At the top of its travel the ram of a servo press must meet something soft before steel meets steel. Design that cushion. It sits under the bearing cap, in a round recess 40.4 across and 2 deep, and stays there.

Measured down from the cap's underside, the ball nut's flat top should touch it at 10 mm. Six screw heads stand 6 mm high on that face, each 10 across, on a 51 circle. The 25 mm ball screw turns through the middle.

A limit switch normally stops the ram 3 mm earlier, so contact is rare. Ram and tool weigh about 0.25 kN and rise at up to 125 mm/s; the drive can push with 12.6 kN if control is lost. There is some grease about. We build 50 presses a year.

This is a plain ring of polyurethane, sawn from tube: at 50 a year a moulded shape would need a tool and gain nothing. Polyurethane stands grease and repeated squeezing.

The ring is 12 mm high, 2 mm in the recess and 10 mm below it. The nut's screw heads are 6 mm high, so the ring can give 4 mm before they reach the cap. It is 40 mm outside, which fits the recess and passes 0.5 mm inside the heads. The 28 mm bore leaves 1.5 mm round the screw. The recess opens downward and the ring is loose in it, so it is glued in, on degreased faces.

Ram and tool alone bring little energy: ½ × 26 kg × (0.125 m/s)² = 0.20 J. The motor brings far more. It turns at 6000 rpm then, and a rotor of about 1 kg cm², usual for 750 W, holds ½ × 0.0001 kg m² × (628 rad/s)² = 20 J. To stop that within 4 mm takes 5 kN on average, or 8 MPa on the ring, so steel may meet steel even with the power off. The drive's push is worse still. Its 12.6 kN on 641 mm² would be 20 MPa, and I don't count on the ring to hold that; steel would then meet steel. A hit at full speed, with the ring bulging into its small gaps, is to be tested.

The part in build123d (millimetres):

```python
"""Upper bumper. z = 0 is its lower face, which the nut touches; the cap's underside lies at z = 10."""

from build123d import *

UP = (0, 0, 1)
TOP_BUMPER_D = 40
TOP_BUMPER_WALL = 6
TOP_BUMPER_H = 12


def outline(points):
    """A polygon; a third number rounds that corner."""
    with BuildSketch() as sketch:
        area = sum(a[0] * b[1] - b[0] * a[1] for a, b in zip(points, [*points[1:], points[0]]))
        Polygon(*[p[:2] for p in (points if area > 0 else points[::-1])], align=None)
        for p in points:
            if len(p) > 2:
                fillet(sketch.vertices().sort_by_distance((p[0], p[1], 0))[0], p[2])
    return sketch.sketch


def turn(profile, mode=Mode.ADD, x=0):
    """Revolves (diameter, z) points about the upright through x."""
    section = outline([(x + p[0] / 2, *p[1:]) for p in profile])
    revolve(Plane.XZ * section, Axis((x, 0, 0), UP), mode=mode)


outside = TOP_BUMPER_D
inside = TOP_BUMPER_D - 2 * TOP_BUMPER_WALL
height = TOP_BUMPER_H

with BuildPart() as part:
    turn([(inside, 0), (outside, 0), (outside, height), (inside, height)])

result = part.part
```
